- Leads cooling water to the middle of a turning roll; the water returns around its outside.
- Datum: middle of the roll, positive toward the water connection.
- Fixed end: a brass water head with a bored seat, 8.03 mm in diameter, from 128 to 136 mm.
- Free end: a plastic bush that turns with the roll at 530 rpm. Its bore is 8.2 mm and it reaches from -5 to +5 mm.
- Between them the tube stands in the shaft's 14 mm bore and must not touch it.
- Water: 2 l/min at 3 bar.
- Needed: 80 a year.

The ends set the outside at 8 mm; wall and reach are left to choose. I take drawn C260 brass tube with a 1 mm wall. It solders well into the brass head and does not rust in water.

The 6 mm bore has 28 mm², so 2 l/min flows at about 1.2 m/s. Around the tube the return has 104 mm², so the tube does not throttle it.

It is 140.5 mm long and fills the seat. Its tip ends at -4.5 mm, so 9.5 mm run inside the bush and 0.5 mm of bush remains beyond. The lathe faces and chamfers the ends: 0.5 mm at the tip, to enter the turning bush, and 0.3 mm at the soldered end. Drawn tube can come 0.05 mm over size, which the bush takes but the 8.03 mm seat does not, so the last 8 mm of such a tube are also turned down to 8 mm.

The model, in FreeCAD:

```python
"""Siphon tube."""

import FreeCAD as App
import Part
from FreeCAD import Vector

HEAD_AT = 128
SIPHON_D, SIPHON_BORE, SIPHON_TIP, SIPHON_SEAT = 8, 6, 4.5, 8


def turn(profile):
    """Revolves a profile of (diameter, z) corners about z."""
    points = [Vector(d / 2, 0, z) for d, z in profile]
    face = Part.Face(Part.makePolygon(points + points[:1]))
    return face.revolve(Vector(0, 0, 0), Vector(0, 0, 1), 360)


top = HEAD_AT + SIPHON_SEAT
tube = turn([
    (SIPHON_BORE, -SIPHON_TIP),
    (SIPHON_D - 2 * 0.5, -SIPHON_TIP),
    (SIPHON_D, -SIPHON_TIP + 0.5),
    (SIPHON_D, top - 0.3),
    (SIPHON_D - 2 * 0.3, top),
    (SIPHON_BORE, top),
])

result = tube
Part.show(result)
```
